- Needed: 1,600 a year, for a small indoor cart.
- Job: guides two steel pins that carry one end of a sliding contact bumper. The heads of the pins, 10 mm across, stop against the block's inner face.
- Datum: the pin nearer the cart's middle, where it passes the skirt's inner face.
- Pins: 7 mm diameter, at 0 and 12.5 mm outboard, square to the skirt. Stroke 5 mm. Their length will be made to suit the block.
- Skirt: 1.9 mm steel, with two 3.4 mm holes level with the pins, 8.5 and 15.5 mm inboard.
- Room: the side skirt begins 21 mm outboard. A castor sweeps a 43 mm radius about an upright axis 47 mm inboard and 49 mm behind the skirt's face.
- Load: a few newtons from springs, and sideways scrapes.
- Dust, no lubrication.

Dry pins in dust want a plastic bearing, and acetal slides well on steel. All the holes run the same way, so the block can be a piece of 14 mm square bar, sawn to 40 mm and drilled in a jig. No mould is needed.

The depth of 14 mm guides each pin over twice its diameter. The bores are 7.3 mm, 0.3 mm over the pins, and 5.2 mm of plastic remains between them.

Two 2.3 mm pilot holes take 2.9 mm tapping screws through the skirt, so no nuts or inserts are needed.

The block reaches 20 mm outboard, 1 mm short of the side skirt, and 20 mm inboard. Its inner corner is then sqrt(27² + 35²) = 44 mm from the castor's axis, about 1 mm outside the sweep. This corner keeps the block from being deeper or longer.

CAD program (CadQuery, mm):

```python
"""Bumper block."""

import cadquery as cq

BUMPER_PIN_X = (152, 164.5)
PIN_D = 7
BLOCK_X, BLOCK_L, BLOCK_W, BLOCK_SCREW_X = 152, 40, 14, (136.5, 143.5)
BLOCK_BORE, BLOCK_PILOT = PIN_D + 0.3, 2.3
EDGE_BREAK = 0.5  # chamfer of the bores' mouths at z = 0, the face against the skirt

block = (
    cq.Workplane("XY", origin=(0, 0, -BLOCK_W))
    .box(BLOCK_L, BLOCK_W, BLOCK_W, centered=(True, True, False))
    .faces(">Z")
    .workplane(origin=(0, 0, 0))
    .pushPoints([(x - BLOCK_X, 0) for x in BUMPER_PIN_X])
    .cskHole(BLOCK_BORE, BLOCK_BORE + 2 * EDGE_BREAK, 90)
    .faces(">Z")
    .workplane(origin=(0, 0, 0))
    .pushPoints([(x - BLOCK_X, 0) for x in BLOCK_SCREW_X])
    .hole(BLOCK_PILOT)
)

result = block
```
